Two battery trays plug in at the back of a cabinet. Design the wall that carries their sockets. Datum: its front face at y 0, y rearward; x across the thickness, z from mid-height.

- Chassis, for permanent joints: floor at x 41.3, walls at z ±212.6. The cover is at x -41.5.
- Sockets, mounted behind: centres at x 5.8, z -157.6 and 55.6; M3 screws 15 above and below.
- Tray plugs: noses 20 x 8 reach y 24. Their flanges, 38 x 12, have screw heads that reach y 0.15.
- A 1.2 mm shelf at z 0 needs its edge held at x -31, near y -27. Its rear flange turns down 14 mm against the wall's front face, for welding, and has a 3 mm pin hole at x 5.8, z -8.
- The upper socket's two leads run down past live studs, which end at y 5.8; keep steel 3 mm off those.
- An M5 earth stud goes on the floor side.

Trays end at y -4 round their plugs; elsewhere the screw heads on their lids reach y -1.15. Their tops are at x -28.2. 4,000 a year.

A punched and folded wall of 1.2 mm galvanised steel spot welds to the chassis and stays 4.6 mm from the studs.

It has flanges on all four edges. Those at the walls (14 mm) and the floor (24 mm) turn rearward, where electrodes reach them; the floor flange has the earth stud's hole. The fourth edge stops at x -31, which leaves 10.5 mm under the cover for the upper socket's leads. Its flange turns forward 30 mm, stiffens the free edge and gives the leads a shelf away from the studs. Two pressed bridges take cable ties.

A slot 1.5 wide and 3 deep in that flange holds the shelf's edge, and a 3 mm hole takes a pin that squares the two for welding.

The windows are 44 x 18, because the plugs' screw heads would otherwise touch the wall. Where an inverted plug would land it stays blank: a tray put in upside down strikes it 24 mm short of home. The sockets' screws get holes for clinch nuts.

CAD program (build123d, mm):

```python
"""Bulkhead."""

from math import radians, tan
from build123d import *

SIDES = (-1, 1)
X, Y, Z = Vector(1, 0, 0), Vector(0, 1, 0), Vector(0, 0, 1)
WIDTH = 85
HEIGHT = 430
THICK = 1.2
THIN = 1.0
FLOOR_X = WIDTH / 2 - THICK
COVER_PLAY = 0.2  # on each wall of the chassis
WALL_Z = HEIGHT / 2 - THIN - COVER_PLAY - THICK  # inner face of the chassis walls
LAP = 14
WIDE_LAP = 24
CLINCH = {3: (4.2, 6.3, 1.5), 4: (5.4, 7.9, 2)}  # self-clinching nuts: hole, body, height
KEY, KEY_SLOT = 2.5, 1.5  # the shelf's edge sits so deep in a slot of this width in the forward flange
JIG_D, JIG_Z = 3, -8  # a pin through this wall and the shelf's flange sets them square for welding
BLOCK_W = 65
BLOCK_H = 94
PLAY = 0.5
SPACER_H = 8.5
TRAY_HALF = BLOCK_H + SPACER_H + 2 * PLAY + THIN
BED_X = BLOCK_W / 2 + PLAY
BEAD_H = 1.5
TRAY_X = FLOOR_X - BEAD_H - THIN - BED_X
GLIDE = (50, 475, 0.5)
SHELF_Z = (-WALL_Z, THICK / 2)
TRAY_Z = [shelf + GLIDE[2] + TRAY_HALF for shelf in SHELF_Z]
BULKHEAD_X = -31
WIRE_SHELF = 30
TIES, TIE_L, TIE_W, TIE_H = [(BULKHEAD_X, -15, z) for z in (15, -105)], 20, 4, 3  # bridges for cable ties
PLUG_Z = -50
PLUG_SCREW = 15
SOCKET_Z = [z + PLUG_Z for z in TRAY_Z]
SOCKET_WINDOW = (44, 18)
BOND = (FLOOR_X, 15, 170)
EARTH_D = 5
BULKHEAD_NUTS = [((TRAY_X, 0, z + s * PLUG_SCREW), -Y, 3) for z in SOCKET_Z for s in SIDES]


def across(size, middle=0):
    return middle - size / 2, middle + size / 2


def slab(xs, ys, zs, mode=Mode.ADD):
    """A box between limits, in the open builder."""
    with Locations(tuple(sum(span) / 2 for span in (xs, ys, zs))):
        Box(*(abs(b - a) for a, b in (xs, ys, zs)), mode=mode)


def rod(at, way, d, length, mode=Mode.ADD):
    """A cylinder from a point, in the open builder."""
    with Locations(Plane(at, z_dir=way)):
        Cylinder(d / 2, length, align=(Align.CENTER, Align.CENTER, Align.MIN), mode=mode)


def holes(points, way, d, depth):
    for at in points:
        rod(at, way, d, depth, Mode.SUBTRACT)


def flange(heel, back, up, width, height, t, angle=90):
    """A bend of inner radius t, and its flange. heel: the middle of the outer corner; back: toward the parent face."""
    start = setback(t, angle)
    out, inward = (way.rotate(Axis.Z, -angle) for way in (-X, t * Y))
    with BuildSketch(Plane(heel, x_dir=back, z_dir=back.cross(up))) as section:
        with BuildLine():
            Polyline(start * out, height * out, height * out + inward, start * out + inward)
            RadiusArc(start * out + inward, (start, t), -t)
            Line((start, t), (start, 0))
            RadiusArc((start, 0), start * out, 2 * t)
        make_face()
    extrude(section.sketch, width / 2, both=True)


def setback(t, angle):
    """From a bend's heel to where the flat begins."""
    return 2 * t * tan(radians(angle / 2))


def nut_holes(nuts, t):
    for at, way, d in nuts:
        holes([at], -way, CLINCH[d][0], t)


bend = 2 * THICK
with BuildPart() as bulkhead:
    slab((BULKHEAD_X + bend, FLOOR_X - bend), (0, THICK), across(2 * (WALL_Z - bend)))
    flange((BULKHEAD_X, THICK, 0), X, -Y, 2 * (WALL_Z - 2 * bend), WIRE_SHELF, THICK)
    flange((FLOOR_X, 0, 0), -X, Y, 2 * (WALL_Z - 2 * bend), WIDE_LAP, THICK)
    for s in SIDES:
        flange(((BULKHEAD_X + FLOOR_X) / 2, 0, s * WALL_Z), -s * Z, Y, FLOOR_X - BULKHEAD_X - 4 * bend, LAP, THICK)
    for z in SOCKET_Z:
        slab(across(SOCKET_WINDOW[0], TRAY_X), (0, THICK), across(SOCKET_WINDOW[1], z), Mode.SUBTRACT)
    slab(across(bend, BULKHEAD_X), across(2 * (KEY + PLAY), THICK - WIRE_SHELF), across(KEY_SLOT), Mode.SUBTRACT)
    nut_holes(BULKHEAD_NUTS, THICK)
    holes([BOND], -X, EARTH_D, THICK)
    holes([(TRAY_X, 0, JIG_Z)], Y, JIG_D, THICK)
    for sunk, mode in ((0, Mode.ADD), (THICK, Mode.SUBTRACT)):
        with BuildSketch(*(Plane(at, x_dir=Z, z_dir=-Y) for at in TIES)), Locations((0, TIE_H / 2 - sunk)):
            Trapezoid(TIE_L, TIE_H, 45)
        extrude(amount=TIE_W / 2, both=True, mode=mode)

result = bulkhead.part
```
